At the fixed end of a vacuum interrupter the current leaves a copper stem for an aluminium bracket, and the stem passes through a thin metal cap that must be sealed. One part is to do both jobs. Heights count outward from the cap's outer face.

- Cap: Kovar, 1.9 thick, with a hole of 34 round the stem.
- Stem: 27.94 across, ending at height 9, with an M16 thread for the bolt that draws it against the bracket.
- Bracket: flat seat at height 9, 58 across, with a bolt hole of 17.5.
- A pumping pipe, 5 across, stands 32 from the axis.
- 1,250 A continuous, 25 kA for 4 s. The contacts push on the stem with 2,750 N.
- Joined to stem and cap in a vacuum furnace; tight for life.
- Make 3,000 a year.

The stem alone would offer the bracket only a narrow ring round its bolt hole, so a disc widens the contact. It is turned from oxygen-free copper, which conducts as well as the stem and gives off no oxygen in the vacuum furnace.

The disc is 56 across. That leaves 1.5 to the pumping pipe. Together with the stem's end it presses on nearly π/4 × (54.4² - 17.5²) = 2,080 mm² of the bracket, so 1,250 A makes 0.6 A/mm².

It is 9 thick and ends level with the stem, so that the bolt draws both onto the seat.

A spigot of 33.6 enters the cap's hole of 34 and centres the disc there within 0.2, while the wider part lies on the cap and gives the braze a broad ring to seal. The bore of 28 leaves a thin gap round the stem. A chamfer of 0.8 at its inner end holds the ring of braze that runs into that gap.

The spigot's play of 0.4 is for the furnace. At 780 °C, where silver-copper braze melts, copper has grown by about 1.5% and Kovar by under 0.8%, so the spigot measures 34.1 in a hole of 34.26. A closer one of 33.9 would measure 34.4. The cap would then squeeze it inward, and could close the gap of 0.03 round the stem just where the braze must enter.

CAD program (build123d, mm):

```python
"""Terminal disc. z runs outward from the interrupter's middle; the cap's outer face lies at z = 119."""

from math import dist
from build123d import *

PANEL = 1.9
LEAD_IN = 0.8
POLE_MID = 440
RECESS = 6
BRACE_L = 250
BRACKET_Z = (POLE_MID - BRACE_L / 2, POLE_MID + BRACE_L / 2)
BOTTLE_Z = 437
CAP_END = 119
CAP_HOLE = 34
CAP_IN = CAP_END - PANEL
STEM_D = 28
DISC_D = 56
FIXED_END = BOTTLE_Z - BRACKET_Z[0] + RECESS


def outline(points, plane=Plane.XY):
    """A closed outline; a third number rounds that corner."""
    with BuildSketch(plane) as sketch:
        Polygon(*[p[:2] for p in points], align=None)
        for u, v, radius in (p for p in points if len(p) == 3):
            fillet(sketch.vertices().sort_by_distance((u, v, 0))[0], radius)
    return sketch.sketch


def section(points):
    """Half the section (radius, height) of a round piece."""
    return outline(points, Plane.XZ)


def steps(start, *lands, bore=0):
    """Half the section of a stepped piece; each land is (diameter, the height at which it ends)."""
    points = [(bore / 2, start)]
    for d, end in lands:
        points += [(d / 2, points[-1][1]), (d / 2, end)]
    return section(points + [(bore / 2, points[-1][1])])


def rims(part, *circles):
    """The round edges about z, each by its diameter and height."""
    return [e for e in part.edges().filter_by(GeomType.CIRCLE) if any(dist((2 * e.radius, *e.arc_center), (d, 0, 0, z)) < 0.005 for d, z in circles)]


with BuildPart() as part:
    revolve(steps(CAP_IN, (CAP_HOLE - 0.4, CAP_END), (DISC_D, FIXED_END), bore=STEM_D))  # at brazing heat the copper spigot gains 0.25 on the Kovar hole
    chamfer(rims(part, (DISC_D, FIXED_END), (STEM_D, CAP_IN)), LEAD_IN)  # the inner one takes the ring of braze

result = part.part
```
